Sound-absorbing lining for the outlet duct of a blower, in four equal pieces; that makes 400,000 a year.

The duct is round. Measured from its rear face, its bore grows from 96.3 mm at 28 mm to 97.5 mm at 88 mm. The lining must stay between 25 and 100 mm, because a step lies behind and screw bosses stand in front. Webs up to 3 mm thick run along the bore at top and bottom. Keep both clear by at least 5 mm.

A hollow cone fills the middle of the duct: 35 mm across at 28 mm, gone by 75 mm. Slots in it, from 32 to 56 mm, take in the motor's cooling air. At least 45 cm² must stay open for the air, which passes at up to 50 m/s and brings dust and damp. The pieces go in by hand from the front.

Soft foam with an adhesive back does the job: it absorbs sound, follows the curve and needs no fixings. At this number a steel-rule die cuts it from sheet, so the piece should be a plain flat rectangle.

Two pads go on each side, between the webs. Each covers 70° of the bore, which leaves 20° between neighbours. That is 8 mm either side of a web's middle, enough for a pad stuck on slightly askew.

Thicker foam absorbs more but chokes the duct. At 4 mm the bore inside the pads is 88.6 mm. Beside the cone, where it is tightest, π/4 x (88.6² - 35²) = 52 cm² stays open, so the limit of 45 is kept.

Each pad is 60 mm long and sits from 28 to 88 mm, clear of the step and the bosses. The glued face must cover its 70° at a radius of 48.3 mm, so flat the pad measures about 59 x 60 mm.

The model, in CadQuery:

```python
"""Noise pad, bent as it lies in the duct.

x runs forward on the duct's axis from the pad's rear end, 28 mm from the duct's rear face.
The pad is drawn from the very bottom of the bore; in place it is turned 10° further, clear of the web.
"""

import cadquery as cq

LINER = (60, 70, 4)
LINER_R = 48.3

long, angle, thick = LINER
result = (
    cq.Workplane("XZ")
    .moveTo(0, -LINER_R)
    .rect(long, thick, centered=False)
    .revolve(angle, (0, 0, 0), (1, 0, 0))
)
```
